The second gear of a servo turns on a pin that stands on a fixed plastic hood. The teeth that drive it lie lower than the top of that hood, so this wheel must reach down round it. Heights are from the hood's top face.

- Hood: up to 6.3 mm across.
- Driving pinion: ten teeth, module 0.3, 20 degrees, shift +0.4, axis 9 mm away, from -4.45 to -1.85. Backlash 0.06 mm, taken here.
- Over the driving pinion, on the same axis, turns another of 7 mm from -1.8 to 2.2, then a wheel of 14.5 mm.
- A steel pinion is pressed in from above, its lower end at 0.05. Its ten teeth of module 0.4, shift +0.4, are turned down to 4.4 mm over 1.5 mm. It alone runs on the pin.
- Torque: 0.10 N m at stall. Greased; 30,000 a year.

The part becomes a hat: teeth on the brim, a hub that rises over the hood, and a web at the top that holds the pinion. At 0.10 N m the 50 teeth see 13 N on a 1.5 mm face, about 90 MPa, which brass bears. The hat is turned from bar and hollowed from below, then broached and hobbed.

The brim lies from -3.85 to -2.35, wholly within the driving pinion's teeth and 0.55 mm under the next pinion. The hollow is 7 mm wide, so it clears the hood by at least 0.35 mm a side. The hub is 9.4 mm outside: its wall is 1.2 mm thick, and it passes the neighbouring pinion with 0.8 mm to spare.

The web is 1.5 mm thick, to match the pinion's shortened teeth. Its hole has their outline with 0.03 mm of interference, so torque passes by form, and a countersink on top leads them in. The web ends 0.65 mm below the large wheel.

The part in build123d (millimetres):

```python
"""Second wheel. z = 0 is the underside of the brim, 3.85 below the hood's top face."""

from math import acos, cos, pi, radians, sin, tan
from build123d import *

LEAD_IN = 0.3
PRESSURE_ANGLE = 20
BACKLASH = {0.3: 0.06, 0.4: 0.05}  # by module; with the play on the pins, under 1 degree at the output
WHEEL_2 = (0.3, 50, -0.4)
PINION_2 = (0.4, 10, 0.4)
FACE_2 = 1.5
STUB_2 = 4.4
SOCKET_2 = 3.4
HAT_D, HAT_BORE, HAT_H, HAT_WEB = 9.4, 7, 5.4, 1.5  # hub of wheel 2, over the hood
SOCKET_PRESS = 0.03  # interference on the diameter
BREAK = 0.1  # chamfer on the ends of teeth
UP = (Align.CENTER, Align.CENTER, Align.MIN)
DOWN = (Align.CENTER, Align.CENTER, Align.MAX)


def polar(radius, degrees):
    return radius * cos(radians(degrees)), radius * sin(radians(degrees))


def level(z):
    return Plane.XY.offset(z)


def tip_d(gear):
    module, teeth, shift = gear
    return module * (teeth + 2 + 2 * shift)


def root_d(gear):
    module, teeth, shift = gear
    return module * (teeth - 2.5 + 2 * shift)


def thinning(gear):
    """The backlash comes off the wheel of each pair; pinions keep their full teeth."""
    return BACKLASH[gear[0]] if gear[2] < 0 else 0


def half_tooth(gear, radius, tighter):
    """Half the angle that an involute tooth spans at this radius, in degrees."""
    module, teeth, shift = gear
    angle, pitch_r = radians(PRESSURE_ANGLE), module * teeth / 2
    here = acos(min(1, pitch_r * cos(angle) / radius))
    thickness = module * (pi / 2 + 2 * shift * tan(angle)) - thinning(gear) - tighter
    return (thickness / (2 * pitch_r) + tan(angle) - angle - tan(here) + here) * 180 / pi


def toothed(gear, root, tip, tighter=0):
    """Involute teeth between two diameters, the first on +x."""
    module, teeth, _ = gear
    step = 360 / teeth
    foot = max(root / 2, module * teeth / 2 * cos(radians(PRESSURE_ANGLE)))
    flank = [(r, half_tooth(gear, r, tighter)) for r in (foot, (foot + tip / 2) / 2, tip / 2)]
    at_foot, at_tip = flank[0][1], flank[-1][1]
    with BuildSketch() as outline:
        with BuildLine():
            for middle in (k * step for k in range(teeth)):
                for side in (-1, 1):
                    ThreePointArc(*[polar(r, middle + side * half) for r, half in flank])
                    if foot > root / 2:
                        Line(polar(root / 2, middle + side * at_foot), polar(foot, middle + side * at_foot))
                ThreePointArc(*[polar(tip / 2, middle + a) for a in (-at_tip, 0, at_tip)])
                ThreePointArc(*[polar(root / 2, middle + a) for a in (at_foot, step / 2, step - at_foot)])
        make_face()
    return outline.sketch


def teeth_of(gear):
    """What the hob leaves of a blank; the blank's own diameter makes the tips."""
    return toothed(gear, root_d(gear), tip_d(gear) + 0.02)


def socket(pinion, drill, stub):
    """The hole in a wheel that the pinion's shortened teeth are pressed into."""
    return toothed(pinion, drill, stub - SOCKET_PRESS, SOCKET_PRESS)


def half_section(points):
    """Radius and height of a turned piece, ready to revolve about z."""
    with BuildSketch(Plane.XZ) as section:
        Polygon(*points, align=None)
    return section.sketch


def disc_profile(gear, face):
    tip = tip_d(gear) / 2
    return [(tip - BREAK, 0), (tip, BREAK), (tip, face - BREAK), (tip - BREAK, face)]


WHEEL_2_PROFILE = disc_profile(WHEEL_2, FACE_2) + [(HAT_D / 2, FACE_2), (HAT_D / 2, HAT_H - LEAD_IN), (HAT_D / 2 - LEAD_IN, HAT_H)]


def blank(profile):
    return half_section([(0, 0), *profile, (0, profile[-1][1])])


def wheel(gear, profile, hole, mouth, mouth_d):
    """mouth: the face that the pinion enters, countersunk to lead it in."""
    length = profile[-1][1]
    with BuildPart() as part:
        revolve(blank(profile), Axis.Z)
        extrude(teeth_of(gear), length, mode=Mode.INTERSECT)
        extrude(hole, length, mode=Mode.SUBTRACT)
        with Locations(mouth):
            Cone(0, mouth_d / 2, mouth_d / 2, align=DOWN, mode=Mode.SUBTRACT)
    return part.part


with BuildPart() as hat:
    add(wheel(WHEEL_2, WHEEL_2_PROFILE, socket(PINION_2, SOCKET_2, STUB_2), level(HAT_H), STUB_2 + BREAK))
    Cylinder(HAT_BORE / 2, HAT_H - HAT_WEB, align=UP, mode=Mode.SUBTRACT)

result = hat.part
```
